A hexacopter's battery hatch needs a rainproof cover, opened by hand at every pack change, that lets satellite signals through to a receiver 50 mm across and 12 mm high fixed under its middle. Measured from the cover's edge plane and central axis, the edge presses on a soft gasket between radii 163.5 and 180 mm, which pushes back with 35 N all round; a catch plate in front (two M2.5 screws 10 mm apart, 9 mm up) takes a latch's 90 N, and a hinge leaf behind has two M2.5 screws 16 mm apart, 7 mm up, both on flats that stand 173 mm from the axis at the edge and lean in by 10°. Inside, it clears strapped packs of 200 x 180 mm that reach 31.3 mm above the edge, and a separate ring and backing pieces will be bonded in to stiffen the rim; 200 a year, -20 to 50 °C.

The signal rules out metal and carbon, so the cover is polycarbonate. At 200 a year a 1.5 mm sheet formed over one raised tool is enough; an injection mould of this size would not pay. The dome has about 1.27 times the area of its rim's circle, so the sheet thins to some 1.2 mm on average, and further down the sides; the model draws the wall as 1 mm throughout.

The edge lies at radius 179 mm, on the gasket. The side leans in by 3° to leave the tool and turns into the crown through a 27 mm radius. The crown is domed at 530 mm, so rain runs off.

A cross is sunk into it, 6 mm deep at the middle and about 3 mm near the shoulder. The flanks of its channels act as shallow ribs in the thin sheet. The boss in the middle is 61 mm across and gives the receiver its seat, well above the packs.

The front flat is 32 mm wide. The rear one runs right across the rim, some 92 mm wide at the edge, which leaves a straight wall for the hinge's backing. The edge is trimmed and the four 2.7 mm holes are drilled after forming.

The model, in CadQuery:

```python
"""Lid. Its edge plane lies at z = 428.7 (LID_Z), its central axis is Z, and its front faces -Y."""

import math
import cadquery as cq

SEALANT = 0.1
TRIM = 6
M25_HOLE = 2.7
RIM_Z = 425
FLAT_Y, FLAT_DRAFT = 173, 10  # the two flats for latch and hinge, at the lid's edge
FLAT_W, FLAT_H, FLAT_ROUND, FLAT_BLEND = 32, 39, 4, 7
LID_FLAT_W = 120  # the lid's rear flat runs right across its rim
LID_WALL, LID_GAP = 1, 3.7
LID_R, LID_Z, LID_H, LID_DRAFT = 179, RIM_Z + LID_GAP, 55, 3
CROWN_R, KNUCKLE_R = 530, 27
CROSS_W, CROSS_DEPTH, CROSS_FLOOR_R = 45, 6, 600  # four channels with parallel sides, which run out in the knuckle
CROSS_FROM, CROSS_TO, CROSS_SLOPE = 55, 160, 30  # the floor has its width at these two radii; the flanks lean from the upright
PANEL_TIP_R, PANEL_ROUND = 34, 4
BOSS_D, BOSS_H = 61, 8
HOOK_X = 3
KEEPER_HOLE_X = 6
KEEPER_PITCH = 10
HINGE_HOLES, HINGE_PITCH = (-29, 7), 16


def sin(angle):
    return math.sin(math.radians(angle))


def cos(angle):
    return math.cos(math.radians(angle))


FRONT = cq.Location(
    cq.Plane(
        origin=(0, -FLAT_Y, LID_Z),
        xDir=(0, sin(FLAT_DRAFT), cos(FLAT_DRAFT)),
        normal=(0, -cos(FLAT_DRAFT), sin(FLAT_DRAFT)),
    )
)
REAR = cq.Location((0, 0, 0), (0, 0, 1), 180) * FRONT
KEEPER_SCREWS = [FRONT * cq.Location((HOOK_X + KEEPER_HOLE_X, side * KEEPER_PITCH / 2, SEALANT)) for side in (-1, 1)]
LEAF_SCREWS = [REAR * cq.Location((HINGE_HOLES[1], side * HINGE_PITCH / 2, SEALANT)) for side in (-1, 1)]


def flat_pocket(width, inset, blend=0):
    """The pocket in front of a flat, with sloping sides that may blend into it."""
    deep, high, grow = 16, 60, 0.5 * inset
    sections = []
    for z, spread in ((-inset, grow), (deep - inset, grow + 0.8 * deep)):
        section = (
            cq.Sketch()
            .rect(high + FLAT_H + 2 * spread, width + 2 * spread)
            .vertices()
            .fillet(FLAT_BLEND + spread)
        )
        sections.append(section.moved(cq.Location(((high - FLAT_H) / 2, 0, z))))
    pocket = cq.Workplane().placeSketch(*sections).loft(ruled=True)
    if blend:
        pocket = pocket.faces("<Z").edges().fillet(blend + inset)
    return pocket.val()


def lid_panel(inset):
    """What stands up between two channels of the sunk cross, toward +X. Its base is tilted to fall with their floors, so that they keep their width."""
    fall = (CROSS_FROM + CROSS_TO) / (2 * CROSS_FLOOR_R)
    tilt = math.degrees(math.atan(fall / cos(45)))
    apex, half_angle = CROSS_W / 2 / sin(45), math.degrees(math.atan(cos(tilt)))
    foot = LID_Z + LID_H - CROSS_DEPTH + CROSS_FROM * CROSS_TO / (2 * CROSS_FLOOR_R) - fall * CROSS_W / 2
    base = cq.Plane(origin=(apex, 0, foot), xDir=(cos(tilt), 0, -sin(tilt)), normal=(sin(tilt), 0, cos(tilt)))
    wedges = []
    for z in (-16, 12):
        shift = z * math.tan(math.radians(CROSS_SLOPE)) + inset / cos(CROSS_SLOPE)
        tip, far = shift / sin(half_angle), 1.1 * LID_R
        wide = (far - tip) * math.tan(math.radians(half_angle))
        wedge = (
            cq.Sketch()
            .polygon([(tip, 0), (far, -wide), (far, wide), (tip, 0)])
            .vertices("<X")
            .fillet(PANEL_TIP_R - shift)
        )
        wedges.append(wedge.moved(cq.Location((0, 0, z))))
    return cq.Workplane().placeSketch(*wedges).loft(ruled=True).val().moved(cq.Location(base))


def new_edges(body, *before):
    """The edges of a body that run along no edge of the shapes it was cut from and with."""
    old = cq.Compound.makeCompound([e for shape in before for e in shape.Edges()])
    return body.edges().filter(
        lambda e: old.distance(cq.Vertex.makeVertex(*e.positionAt(0.4).toTuple())) > 1e-3
    )


def lid_body(inset, skirt=0):
    """The solid dome inside the lid's skin; skirt lengthens it below its edge."""
    top, lean = LID_Z + LID_H - inset, math.tan(math.radians(LID_DRAFT))
    boss_r, boss_z = BOSS_D / 2 - 0.6 * inset, top - CROSS_DEPTH + BOSS_H
    panel = lid_panel(inset)
    front = flat_pocket(FLAT_W, inset).moved(FRONT)
    rear = flat_pocket(LID_FLAT_W, inset).moved(REAR)

    def on_sphere(r, summit, radius):
        return r, summit - radius + math.sqrt(radius**2 - r**2)

    # the sunk cross, which also leaves the boss's flank
    inner = boss_r + BOSS_H / 2
    start, middle, end = (
        on_sphere(r, top - CROSS_DEPTH, CROSS_FLOOR_R - inset) for r in (inner, (inner + LID_R) / 2, LID_R)
    )
    cross = (
        cq.Workplane("XZ")
        .moveTo(*start)
        .threePointArc(middle, end)
        .lineTo(LID_R, boss_z + BOSS_H)
        .lineTo(boss_r - BOSS_H / 2, boss_z + BOSS_H)
        .close()
        .revolve()
    )
    for angle in (0, 90, 180, 270):
        cross = cross.cut(panel.rotate(cq.Vector(0, 0, 0), cq.Vector(0, 0, 1), angle))

    inner, outer = boss_r + 2, LID_R - inset - KNUCKLE_R * lean
    start, middle, shoulder = (
        on_sphere(r, top, CROWN_R - inset) for r in (inner, (inner + outer) / 2, outer)
    )
    section = (
        cq.Sketch()
        .arc(start, middle, shoulder)
        .segment((LID_R - inset + skirt * lean, LID_Z - skirt))
        .segment((0.0, LID_Z - skirt))
        .segment((0.0, boss_z))
        .segment((start[0], boss_z))
        .close()
        .assemble()
        .vertices(cq.selectors.NearestToPointSelector((shoulder[0], shoulder[1], 0)))
        .fillet(KNUCKLE_R - inset)
    )
    dome = cq.Workplane("XZ").placeSketch(section).revolve()
    lid = dome.cut(cq.Workplane(obj=front)).cut(cq.Workplane(obj=rear))
    lid = (
        new_edges(lid, dome.val(), front, rear)
        .filter(lambda e: e.positionAt(0.5).z > LID_Z - skirt + 0.1)
        .fillet(FLAT_ROUND - inset)
    )
    sunk = lid.cut(cross)
    return new_edges(sunk, lid.val(), cross.val()).fillet(PANEL_ROUND - inset)


skin, room = lid_body(0), lid_body(LID_WALL, TRIM)
lid = skin.cut(room)
screw_hole = cq.Workplane().cylinder(4 * LID_WALL, M25_HOLE / 2).val()
for place in KEEPER_SCREWS + LEAF_SCREWS:
    lid = lid.cut(cq.Workplane(obj=screw_hole.moved(place)))

result = lid
```
